We need 500 a year of the top plate of a spray drone's nose frame, which ties two arm stubs to two rails and takes 2.9 kN of lengthways compression when both front rotors pull fully, 135 N each and 515 mm ahead of the rotor centre, against a floor plate 42 mm below, middle to middle. In mm, x aft of the rotor centre and y to each side, the rails have M4 bolts at (-73, ±134) and (-52, ±134) and 6 mm pins at (-61, ±134); the stubs end at (-262.1, ±263.2) and run inward at 46° to the centre line, with M4 pairs 27 apart at 132 and 180 from the end and a pair of 6 mm pins at 156. Boards 100 x 90 centred at (-130, 0) must be reachable from above, under a sealed hood with M3 screws at (-261, ±30), (-186, ±103), (-138, ±103) and (-72.4, ±94); an antenna screws on with M3 at (-222, ±34), a power cable is tied at (-101, 84), and a tank's front face stands at x = -63 with 25 mm corner chamfers from y = ±113. A shell closes over the plate: its hem has corners at (-273, ±72), (-245, ±130), (-147, ±205) and (-94, ±145.6), rounded to 40, 25, 14 and 12 mm, and then runs straight aft, and at the plate's height its inner wall lies 3.8 mm within that line.

Everything that this plate joins lies in one plane, so it stays flat: 2 mm 5052-H32 sheet, laser cut in one operation and anodised.

A 120 x 152 mm opening with 20 mm corners gives hands and plugs access to the boards, and still lies inside the ring of hood screws. It leaves about 64 mm of sheet on each side near x = -90. There the compression is about 270 N x 425 mm / 42 mm = 2.7 kN, which over 2 x 64 x 2 mm gives 11 MPa. The narrowest place is the ear ahead of each rail pin, about 26 mm wide, where 2.9 kN over 2 x 26 x 2 mm gives 28 MPa. The rail pins bear on their holes at 2.9 kN / (2 x 6 x 2 mm) = 121 MPa, still under the sheet's yield of about 160 MPa.

The rear edge stops at x = -65.5, which is 2.5 mm short of the tank, and slopes away at 45° beside its chamfers. The rest of the outline keeps 5.5 mm inside the shell's hem line, which leaves 1.7 mm to the shell's wall. Pin holes are 6.0 mm, so that the pins carry the shear, and the M4 holes are 4.5 mm. Hood and antenna screws get 5 mm holes for rivet nuts, because 2 mm of aluminium holds only four turns of an M3 thread. Two slots take the cable tie.

The part in build123d (millimetres):

```python
"""Front deck."""

import math
from build123d import *

SIDES = (-1, 1)  # the aircraft's left and right
UP = Vector(0, 0, 1)
CLEAR = {2: 2.4, 3: 3.4, 4: 4.5, 5: 5.5}  # ISO 273 medium
ROTOR_X, ROTOR_Y, ARM_Z = 515, 525, 394
FRONT_SWEEP, REAR_SWEEP = 46, 59  # degrees off the centre line
FRONT_REACH, REAR_REACH = 364, 424  # stub end to rotor axis
FRONT_FOLD, REAR_FOLD = 140, 122
STUB_SCREW_Y = 13.5
PLUG_ROWS = (-14, -34)
FRONT_BOLT_ROWS = (-132, -180)
REAR_BOLT_ROWS = (-68,)
SHEET, BEND_K = 2, 0.38
RAIL_BOLT_Y = 134
BULKHEAD_X = (-55, 89, 180.5)
RIVET_HOLE = 5
DOWEL_D = 6
RAIL_DOWELS = (-61, 218)
STUB_DOWEL_ROW = -156
LEG_X = (-90, 226)
SOCKET_SCREWS = [(-17, 5), (17, 5), (-12, -18), (12, -18)]
TANK_X = 16
TANK_UPPER = (79, 138, 25)
FRONT_PLAN = [(-273, 72, 40), (-245, 130, 25), (-147, 205, 14), (-94, 145.6, 12), (-5, 145.6, 14)]
REAR_PLAN = [(108, 145.6, 14), (208, 145.6, 20), (270, 176, 12), (326, 141, 14), (356, 68, 40)]
TIE_SLOT = (6, 2.5)
BOARD_X = -130
GNSS_X = -222
GNSS_SCREW_Y = 34
GNSS_SCREWS, FEED_TIE = [(GNSS_X, side * GNSS_SCREW_Y) for side in SIDES], Pos(-101, 84) * Rot(Z=-108)
HOOD_SCREWS = [(x, side * y) for side in SIDES for x, y in ((-261, 30), (-186, 103), (-138, 103), (-72.4, 94))]


def outline(corners, inset=0.0):
    """The face inside corners (x, y, radius), drawn in by inset."""
    points = [Vector(x, y) for x, y, _ in corners]
    if sum(a.cross(b).Z for a, b in zip(points, points[1:] + points[:1])) < 0:
        return outline(corners[::-1], inset)
    arcs = []
    for k, (point, corner) in enumerate(zip(points, corners)):
        a, b = (point - points[k - 1]).normalized(), (points[(k + 1) % len(points)] - point).normalized()
        turn = math.atan2(a.cross(b).Z, a.dot(b))
        point = point + UP.cross(a + b).normalized() * (inset / math.cos(turn / 2))
        radius = max(corner[2] - (inset if turn > 0 else -inset), 0.5) if corner[2] else 0
        run = radius * math.tan(abs(turn) / 2)
        arcs.append((point - a * run, point + (b - a).normalized() * (math.hypot(radius, run) - radius), point + b * run) if radius else (point,))
    edges = []
    for before, arc in zip(arcs[-1:] + arcs, arcs):
        edges.append(Edge.make_line(before[-1], arc[0]))
        if len(arc) == 3:
            edges.append(Edge.make_three_point_arc(*arc))
    return Face(Wire(edges))


def both_sides(half):
    """Corners of one side, and their mirror image about y = 0."""
    return [*half, *((x, -y, r) for x, y, r in half[::-1])]


def spot(place, x=0.0, y=0.0, z=0.0):
    """Where a point of a placed piece lies."""
    return (place * Pos(x, y, z)).position


def allowance(t):
    """Flat length that a right-angled bend takes, at an inside radius of one thickness."""
    return math.pi / 2 * t * (1 + BEND_K)


def folded(blank, t, folds):
    """The blank, t thick from z = 0, with its flanges bent up (+) or down (-)."""
    width, zones = allowance(t), []
    for fold in folds:
        start, end = Vector(*fold.start), Vector(*fold.end)
        along = (end - start).normalized()
        out = along.cross(UP)
        edge = out * (width / 2)
        zones.append((start - edge, along, out, (end - start).length, Face(Wire.make_polygon([start + edge, end + edge, end - edge, start - edge]))))
    flats, solids = list(blank.cut(*(z[-1] for z in zones)).faces()), []
    for fold, (root, along, out, length, zone) in zip(folds, zones):
        hinge = Axis(root + UP * (2 * t if fold.angle > 0 else -t), along * (-1 if fold.angle > 0 else 1))
        flanges = [f for f in flats if (f.center() - root).dot(out) > 0 and f.distance_to(zone) < 0.01]
        flats = [f for f in flats if f not in flanges]
        solids += [Solid.extrude(f, UP * t).translate(out * -width).rotate(hinge, abs(fold.angle)) for f in flanges]
        for strip in ShapeList(blank.intersect(zone)).faces():
            reach = [(Vector(v) - root).dot(along) for v in strip.vertices()]
            a, b = root + along * min(reach), root + along * max(reach)
            solids.append(Solid.revolve(Face(Wire.make_polygon([a, b, b + UP * t, a + UP * t])), abs(fold.angle), hinge))
    return Solid.extrude(flats[0], UP * t).fuse(*solids).clean()


class Arm:
    """One corner. root: at the stub's end, x along the arm; hinge: the same, with y toward the inside of the fold."""

    def __init__(self, number, name, end, side, blade_angle):
        self.number, self.name, self.front, self.side = number, name, end < 0, side
        self.outlet, self.throttle = f"J{1 + number}", f"J{5 + number}"  # its sockets on the distribution board
        sweep, self.reach, self.fold = (FRONT_SWEEP, FRONT_REACH, FRONT_FOLD) if self.front else (REAR_SWEEP, REAR_REACH, REAR_FOLD)
        self.heading = side * (180 - sweep if self.front else sweep)
        self.hand = end * side  # +1 folds anticlockwise from above
        self.spin = self.hand  # +1 runs anticlockwise from above; the stator's reaction presses the arm against its open stop
        self.drive = Pos(end * ROTOR_X, side * ROTOR_Y, ARM_Z) * Rot(Z=self.heading)
        self.root = self.drive * Pos(X=-self.reach)
        self.hinge = self.root * Rot(X=0 if self.hand > 0 else 180)
        self.rotor_angle = blade_angle - self.heading
        self.rotor = self.drive * Rot(Z=self.rotor_angle)
        self.bolt_rows = FRONT_BOLT_ROWS if self.front else REAR_BOLT_ROWS

    def screws(self, rows):
        """Places in plan of the screw pairs along the stub."""
        return [tuple(spot(self.root, x, y * STUB_SCREW_Y))[:2] for x in rows for y in SIDES]


ARMS = [Arm(1, "front left", -1, -1, 65), Arm(2, "front right", -1, 1, 4), Arm(3, "rear right", 1, 1, 103), Arm(4, "rear left", 1, -1, 60)]
FRONT_ARMS, REAR_ARMS = ARMS[:2], ARMS[2:]
FRONT_RAIL_BOLTS, REAR_RAIL_BOLTS = (LEG_X[0] + SOCKET_SCREWS[1][0], -52), (LEG_X[1] + SOCKET_SCREWS[0][0], 189)


def punch(places, d):
    """Round holes in the sketch that is being drawn."""
    add([Pos(*place) * Face(Wire.make_circle(d / 2)) for place in places], mode=Mode.SUBTRACT)


def sheet_part(blank, folds=(), t=SHEET):
    with BuildPart() as part:
        add(folded(blank, t, folds)) if folds else extrude(blank, amount=t, dir=UP)
    return part.part


def dowels(front):
    """Places in plan of a box's spring pins, each with the tube that it stands in."""
    pins = [((RAIL_DOWELS[0 if front else 1], side * RAIL_BOLT_Y), f"Side rail-{k}") for k, side in ((1, 1), (2, -1))]
    return pins + [(at, f"Front stub-{arm.number}") for arm in FRONT_ARMS if front for at in arm.screws([STUB_DOWEL_ROW])]


def box_plate(front, edge):
    """What floor and deck of the front or rear box share: the shell's plan, and the holes of stubs and rails."""
    arms = FRONT_ARMS if front else REAR_ARMS
    opening = [(edge, 112, 6), (-44, 133.5 if edge < BULKHEAD_X[0] else 118, 3), (-44, 160, 0), (20, 160, 0)] if front else [(90, 160, 0), (edge, 160, 0)]
    with BuildSketch() as plate:
        add(outline(both_sides(FRONT_PLAN if front else REAR_PLAN), 5.5))
        add(outline(both_sides(opening)), mode=Mode.SUBTRACT)
        punch([p for arm in arms for p in arm.screws(arm.bolt_rows + (() if front else PLUG_ROWS))], CLEAR[4])
        punch([(x, side * RAIL_BOLT_Y) for x in (FRONT_RAIL_BOLTS if front else REAR_RAIL_BOLTS) for side in SIDES], CLEAR[4])
        punch([at for at, _ in dowels(front)], DOWEL_D)
    return plate.sketch


def deck_flat(front):
    with BuildSketch() as blank:
        add(box_plate(front, TANK_X - TANK_UPPER[0] - 2.5 if front else BULKHEAD_X[2] - SHEET))
        with Locations((BOARD_X - 8, 0) if front else (268, 0)):
            RectangleRounded(*((120, 152) if front else (110, 130)), 20, mode=Mode.SUBTRACT)
        if front:
            punch(GNSS_SCREWS + HOOD_SCREWS, RIVET_HOLE)
            with Locations(FEED_TIE), GridLocations(0, 15, 1, 2):
                SlotOverall(*TIE_SLOT, mode=Mode.SUBTRACT)
    return (blank.sketch,)


result = sheet_part(*deck_flat(True))
```
